Please design the air control at the rear of a spray gun: a sleeve with a knob that throttles the air in a quarter turn.

It sits in a 12 mm bore. Datum is the bore's floor; the body's rear face is at 40.5 mm, and the last 8.2 mm of the bore is opened to 13 mm.
- Air enters from below through an 8.5 mm drilling, centred 8 mm from the floor. It must reach the inside of the sleeve and leave at its front.
- Inside work a valve piston, 8.6 mm across, which needs a 10 mm bore, and a spring, 7.8 mm across, which needs a rear seat at 27.5 mm.
- A fixed 3.15 mm pin crosses the bore at 35 mm, its centre 5.2 mm below the axis. It must hold the sleeve in and stop its turn both ways.

Spring and air push it out with 156 N at the worst (12 bar). No leak to the rear, and the setting must stay put. 20,000 a year.

The sleeve is 11.95 mm across for a running fit and starts 1 mm off the floor. Its 10 mm bore is 26.5 mm deep, so the spring's seat falls at 27.5 mm.

A 7 mm port, 7 mm from the front end, faces the drilling when open. On the 12 mm circle the port spans 36° to each side and the drilling 45°. Together that is 81°, so a quarter turn shuts the way.

A cut-out 3.4 mm wide takes the pin, and its front wall holds the sleeve against the 156 N. Two flats at a right angle, 3.4 mm from the axis, clear the pin by 0.2 mm and stop the turn after 95°.

An O-ring, 9.5 x 1.5, lies ahead of the pin, where the bore is still 12 mm. Squeezed by 17 %, it seals and holds the setting by friction.

It is turned from C360 brass, then milled, drilled and nickel-plated. The 14.5 mm knob has 16 flutes for grip.

The part in FreeCAD (millimetres):

```python
"""Micrometer: the sleeve and its knob.

z runs to the rear from the sleeve's front end, which lies 1 mm behind the bore's floor; -Y is down.
RETAINER_X and SLEEVE_X are places along the gun, where the bore's floor is at 100.5.
"""

import FreeCAD as App
import Part
from FreeCAD import Vector

FIT = 0.05
FLUTE_D = 3.175
SLEEVE_D = 12
RETAINER_X, RETAINER_DROP = 135.5, 5.2  # the fixed pin's place along the gun, and its drop below the axis
SLEEVE_X = 101.5
SLEEVE_L = 40
MICROMETER_D = 14.5
MICROMETER_L = 52
MICROMETER = [
    (0, 0),
    ((SLEEVE_D - FIT) / 2 - 0.4, 0),
    ((SLEEVE_D - FIT) / 2, 0.4),
    ((SLEEVE_D - FIT) / 2, SLEEVE_L),
    (MICROMETER_D / 2 - 0.3, SLEEVE_L),
    (MICROMETER_D / 2, SLEEVE_L + 0.3),
    (MICROMETER_D / 2, MICROMETER_L - 1.1),
    (MICROMETER_D / 2 - 1.1, MICROMETER_L),
    (0, MICROMETER_L),
]
BORE_D, BORE_DEPTH = 10, 26.5
GROOVE_D, GROOVE_START, GROOVE_END = 9.5, 28, 30
FLUTE_COUNT, FLUTE_DEPTH, FLUTE_START = 16, 0.35, SLEEVE_L + 2
PORT_D, PORT_DEPTH, PORT_Z = 7, 5, 7
RETAINER_PIN = 3.15
CUTOUT_Z, CUTOUT_W, CUTOUT_PLAY = RETAINER_X - SLEEVE_X - RETAINER_PIN / 2 - 0.02, 3.4, 0.2
CUTOUT_FLOOR = RETAINER_DROP - RETAINER_PIN / 2 - CUTOUT_PLAY  # two flats at a right angle stop the turn both ways

Z_AXIS = Vector(0, 0, 1)

profile = Part.makePolygon([Vector(r, 0, z) for r, z in MICROMETER + MICROMETER[:1]])
body = Part.Face(profile).revolve(Vector(0, 0, 0), Z_AXIS, 360)

groove_start = Vector(0, 0, GROOVE_START)
groove = Part.makeCylinder(SLEEVE_D, GROOVE_END - GROOVE_START, groove_start).cut(
    Part.makeCylinder(GROOVE_D / 2, GROOVE_END - GROOVE_START, groove_start)
)
bore = Part.makeCylinder(BORE_D / 2, BORE_DEPTH)
port = Part.makeCylinder(PORT_D / 2, PORT_DEPTH, Vector(0, -SLEEVE_D / 2, PORT_Z), Vector(0, 1, 0))

core = Part.makeBox(
    SLEEVE_D + CUTOUT_FLOOR,
    SLEEVE_D + CUTOUT_FLOOR,
    CUTOUT_W,
    Vector(-CUTOUT_FLOOR, -CUTOUT_FLOOR, CUTOUT_Z),
)
corner = [e for e in core.Edges if e.BoundBox.XMax < 0 and e.BoundBox.YMax < 0]
core = core.makeFillet(CUTOUT_FLOOR, corner)
cutout = Part.makeCylinder(SLEEVE_D, CUTOUT_W, Vector(0, 0, CUTOUT_Z)).cut(core)

flute = Part.makeCylinder(
    FLUTE_D / 2,
    MICROMETER_L - FLUTE_START,
    Vector(MICROMETER_D / 2 - FLUTE_DEPTH + FLUTE_D / 2, 0, FLUTE_START),
)
flutes = [flute.rotated(Vector(0, 0, 0), Z_AXIS, i * 360 / FLUTE_COUNT) for i in range(FLUTE_COUNT)]

result = body.cut(groove).cut(bore).cut(port).cut(cutout).cut(flutes).removeSplitter()
Part.show(result)
```
